This half of a nodding robot head carries a round display and takes the nod drive. The origin is on the nod axis, x to the robot's left, front at -y. The other half meets it at x = 0 with an outline 42 mm deep and 60 mm high, 15 mm corners, centred at z = 13.5 mm. That half has 3.2 mm holes at y = ±11, z = 38.5 mm, a ledge facing down at z = 40.4 mm from x = -0.4 to -3.1 mm, and a 2 mm screw from behind at x = -4.3, z = -4.5 mm, through a pad whose front is at y = 17 mm. A 3 mm steel pin stands out of the neck from x = 22.5 to 27 mm. The servo's horn, 18 mm long with a 3.2 mm tip, lies at x = 12.9 to 14.4 mm, leaning 20° forward from upright. The neck, 14 x 13 mm, stays still while the head nods 20° each way. Inside the head it widens to a yoke 45 mm across, at y = -6.5 to 9.4 mm and z = -12.2 to 5.5 mm. Below z = -6.4 mm its back slopes in, to y = 6.5 mm at the bottom, and its lower outer corners are cut off, 6 mm across and 3.4 mm up. The servo and its post stand in it, up to z = 22.2 mm. The display has 36 mm glass, 2.8 mm thick, on a 39 mm board, 1.6 mm thick, with a tab 20 mm wide that reaches 21 mm below its centre; its plug enters from above, behind the board. Loads: 50 N on the crown, 15 N knocks. 25 a year.

The pin should carry the load and the horn only turn the head. A 9 mm boss, drilled 3.1 mm, takes the pin over about 4 mm: even the full 50 N gives under 5 MPa. The horn floats in a slotted bar where two ribs grip only its tip.

The half is PLA with a 1.8 mm wall, printed on its side with the seam up, so pegs and hook stand upright.

Two 3 mm pegs locate the other half and a tab takes its screw. Under the crown a hook 13 mm wide and 2 mm thick springs about 20 mm from its root. It bends 0.6 mm to pass the ledge, a strain of 1.5 x 2 x 0.6 / 20² = 0.45%. That is modest, which matters because it bends across the layers.

The display's board sits in a groove, with a shelf behind for a foam pad. This piece holds half of the 36.8 mm opening, bevelled to 40 mm, and half of the neck's slot: 8 mm of its width, 26 mm long for the full swing.

The model, in build123d:

```python
"""Head left."""

import math
from build123d import *

CUT = Mode.SUBTRACT
STANDING = (Align.CENTER, Align.CENTER, Align.MIN)
HANGING = (Align.CENTER, Align.CENTER, Align.MAX)
SIDES = (1, -1)  # the robot's left is +x, its chest looks to -y
X, Y, Z = Vector(1, 0, 0), Vector(0, 1, 0), Vector(0, 0, 1)
WALL = 1.8  # four beads
RUN_PLAY = 0.5  # at each face of the horn, and behind the display's board
PLAY = 0.3  # a side, round the horn's outline
PUSH_PLAY = 0.2  # a side, round the display, and between the neck's cheek and the pin's boss
CRUSH_D, CRUSH = 2, 0.04  # ribs that grip a horn's tip, and how far each stands into it
LEAD_IN = 0.4
SEAM = 0.3  # broken edge where two shells meet
PILOT_D = 1.6
BOSS_D = 6
HORN_HUB_D, HORN_ROOT, HORN_TIP, HORN_REACH, HORN_T, HORN_TOP = 7.2, 5.3, 3.2, 18, 1.5, 15
HEAD_W, HEAD_D, HEAD_H, HEAD_R = 60, 42, 60, 15
HEAD_UNDER = 16.5  # nod axis above the head's underside
HEAD_MID = HEAD_H / 2 - HEAD_UNDER
CHEEK_X = (17, 22.5)
YOKE_BOTTOM = -12.2
NOD_SERVO_X, NOD_HORN_LEAN, DRIVER_W, DRIVER_REACH = -0.6, 20, 8, (10, 20.5)
PIN_HOLE = 3.1
PIN_BOSS_D = 9
SLOT_W, SLOT_L = 16, 26
GLASS_T = 2.8
GLASS_SUNK = 1.2
SCREEN_HOLE = 36.8
BEVEL_D = 40
DISPLAY_D, DISPLAY_TAB_W, DISPLAY_TAB_L = 39, 20, 21
DISPLAY_Y = GLASS_SUNK + GLASS_T - HEAD_D / 2  # front of the display's board
PAD_W = 4
PAD_L = 12
PAD_ROOM = 1
PAD_X = 15
HEAD_SCREW_X = -4.3
HEAD_SCREW_Z = -4.5
TAB_Y, TAB_H = (11.8, 17), 7
PEG_D = 3
PEG_L = 5
PEG_Y = 11
PEG_Z = 38.5
HOOK_W, HOOK_T, HOOK_Z, HOOK_ROOT, HOOK_CATCH, HOOK_TIP = 13, 2, 40.2, 16, -3, -7  # snap hook under the crown
BARB_H, BARB_SLOPE = 0.8, 60
BOARD_T = 1.6


def about(middle, size):
    return middle - size / 2, middle + size / 2


def slab(xs, ys, zs, mode=Mode.ADD):
    """A block between two values on each axis."""
    with Locations(tuple(sum(span) / 2 for span in (xs, ys, zs))):
        Box(*(abs(b - a) for a, b in (xs, ys, zs)), mode=mode)


def rod(at, way, d, length, mode=Mode.ADD):
    with Locations(Plane(at, z_dir=way)):
        Cylinder(d / 2, length, align=STANDING, mode=mode)


def bore(at, way, d, depth, lead=LEAD_IN):
    """A hole with a lead-in at its mouth."""
    with Locations(Plane(at, z_dir=way)):
        Cylinder(d / 2, depth, align=STANDING, mode=CUT)
        Cone(d / 2 + lead, d / 2, lead, align=STANDING, mode=CUT)


def pilot(at, way, depth):
    bore(at, way, PILOT_D, depth, lead=0.3)


def pillow(width, depth, height, radius, mid, inset=0):
    """The rounded block of the head, or the room inside it."""
    with BuildPart() as block:
        with Locations((0, 0, mid)):
            Box(width - 2 * inset, depth - 2 * inset, height - 2 * inset)
        fillet(block.edges(), radius - inset)
    return block.part


def horn_outline(plane, grow=0):
    tip = HORN_REACH - HORN_TIP / 2
    with BuildSketch(plane) as outline:
        Circle(HORN_HUB_D / 2 + grow)
        Polygon((0, -HORN_ROOT / 2 - grow), (tip, -HORN_TIP / 2 - grow), (tip, HORN_TIP / 2 + grow), (0, HORN_ROOT / 2 + grow), align=None)
        with Locations((tip, 0)):
            Circle(HORN_TIP / 2 + grow)
    return outline.sketch


def horn_slot(plane, depth, play=PLAY):
    """Two ribs grip the horn's tip and the rest floats, so the spline takes torque and no other load."""
    extrude(horn_outline(plane, play), amount=-depth, mode=CUT)
    with Locations(plane):
        with Locations(*[(HORN_REACH - HORN_TIP / 2, side * ((HORN_TIP + CRUSH_D) / 2 - CRUSH), -LEAD_IN) for side in SIDES]):
            Cylinder(CRUSH_D / 2, depth - LEAD_IN, align=HANGING)
            Cone(CRUSH_D / 2, CRUSH_D / 2 - LEAD_IN, LEAD_IN, align=STANDING)


def display_outline(plane, grow=0):
    with BuildSketch(plane) as outline:
        Circle(DISPLAY_D / 2 + grow)
        Rectangle(DISPLAY_TAB_W + 2 * grow, DISPLAY_TAB_L + grow, align=(Align.CENTER, Align.MAX))
    return outline.sketch


def head_skin(inset=0):
    return pillow(HEAD_W, HEAD_D, HEAD_H, HEAD_R, HEAD_MID, inset)


def head_half(side, fittings):
    """The half toward side * x, with those fittings of its own that stand on its walls."""
    skin, room, within, face = head_skin(), head_skin(WALL), head_skin(WALL / 2), -HEAD_D / 2
    back, boss = DISPLAY_Y + BOARD_T, CHEEK_X[1] + PUSH_PLAY
    with BuildPart() as inside:
        # seat for the display, open at the top for its plug
        slab(about(0, HEAD_W), (face, back + WALL), about(HEAD_MID, HEAD_H))
        rod((0, face, HEAD_MID), Y, SCREEN_HOLE, HEAD_D, CUT)
        slab(about(0, DISPLAY_TAB_W), (back, 0), (HEAD_MID, HEAD_MID + DISPLAY_D / 2), CUT)
        # shelf behind the display's foam pad, with a ramp that squeezes it
        with BuildSketch(Plane.XY.offset(HEAD_MID)):
            shelf, start = back + PAD_ROOM, PAD_X - PAD_W / 2
            Polygon(*[(side * x, y) for x, y in ((start - 2, shelf + 1), (start, shelf), (HEAD_W / 2, shelf),
                                                 (HEAD_W / 2, shelf + WALL), (start - 2, shelf + WALL))][::side], align=None)
        extrude(amount=PAD_L / 2 + 1, both=True)
        # bosses for the pivot pin and the pegs
        rod((side * boss, 0, 0), side * X, PIN_BOSS_D, HEAD_W / 2)
        for y in SIDES:
            rod((0, y * PEG_Y, PEG_Z), side * X, PEG_D + 2 * WALL, HEAD_W / 2)
        add(fittings)
        add(within, mode=Mode.INTERSECT)
    with BuildPart() as half:
        add(skin)
        split(bisect_by=Plane.YZ, keep=Keep.TOP if side > 0 else Keep.BOTTOM)
        chamfer(half.faces().sort_by(Axis.X)[0 if side > 0 else -1].edges(), SEAM)
        add(room, mode=CUT)
        add(inside.part)
        split(bisect_by=Plane.YZ, keep=Keep.TOP if side > 0 else Keep.BOTTOM)
        # bevelled screen opening, and the groove against whose front the pads press the display's board
        rod((0, face, HEAD_MID), Y, SCREEN_HOLE, back + RUN_PLAY - face, CUT)
        with Locations(Plane((0, face, HEAD_MID), z_dir=Y)):
            Cone(BEVEL_D / 2, SCREEN_HOLE / 2, GLASS_SUNK + PUSH_PLAY, align=STANDING, mode=CUT)
        extrude(display_outline(Plane((0, DISPLAY_Y, HEAD_MID), x_dir=X, z_dir=-Y), PUSH_PLAY), amount=-BOARD_T - RUN_PLAY, mode=CUT)
        bore((side * boss, 0, 0), side * X, PIN_HOLE, HEAD_W / 2 - WALL - boss, lead=0.3)
        # the neck swings in this slot
        slab(about(0, SLOT_W), about(0, SLOT_L), (-HEAD_UNDER, YOKE_BOTTOM), CUT)
    return half.part


def catch_x(z):
    """Where the hook's barb and the ridge in the other half meet, at this height."""
    return HOOK_CATCH - (z - HOOK_Z) / math.tan(math.radians(BARB_SLOPE))


tab, barb = about(HEAD_SCREW_Z, TAB_H), HOOK_Z + BARB_H
driver = Plane((NOD_SERVO_X + HORN_TOP - HORN_T - RUN_PLAY, 0, 0), x_dir=Z.rotate(Axis.X, NOD_HORN_LEAN), z_dir=-X)
with BuildPart() as fittings:  # the bar that the nod horn drives, and the roots of screw tab and hook
    with Locations(driver):
        slab(DRIVER_REACH, about(0, DRIVER_W), (-HEAD_W / 2, 0))
    horn_slot(driver, HORN_T + 2 * RUN_PLAY)
    slab((0, BOSS_D), (TAB_Y[0], HEAD_D / 2), tab)
    slab((HOOK_ROOT, HEAD_W / 2), about(0, HOOK_W), (HOOK_Z - HOOK_T, HEAD_H))
half = head_half(1, fittings.part)
with BuildPart() as head:
    add(half)
    # the rear screw enters this tab
    slab((HEAD_SCREW_X - BOSS_D / 2, 0), TAB_Y, tab)
    chamfer(head.faces().sort_by(Axis.X)[0].edges(), LEAD_IN)
    pilot((HEAD_SCREW_X, TAB_Y[1], HEAD_SCREW_Z), -Y, TAB_Y[1] - TAB_Y[0])
    for y in SIDES:
        rod((0, y * PEG_Y, PEG_Z), -X, PEG_D, PEG_L)
    chamfer(head.edges().filter_by(GeomType.CIRCLE).filter_by_position(Axis.X, *about(-PEG_L, 0.1)).filter_by_position(Axis.Z, HEAD_MID, HEAD_H), LEAD_IN)
    # hook that keeps the crown shut; it goes on with some 5 N and comes off with 20
    with BuildSketch(Plane.XZ):
        Polygon((HOOK_ROOT, HOOK_Z - HOOK_T), (HOOK_ROOT, HOOK_Z), (HOOK_CATCH, HOOK_Z), (catch_x(barb), barb), (catch_x(barb) - BARB_H, barb),
                (HOOK_TIP, HOOK_Z - LEAD_IN), (HOOK_TIP, HOOK_Z - HOOK_T), align=None)
    extrude(amount=HOOK_W / 2, both=True)

result = head.part
```
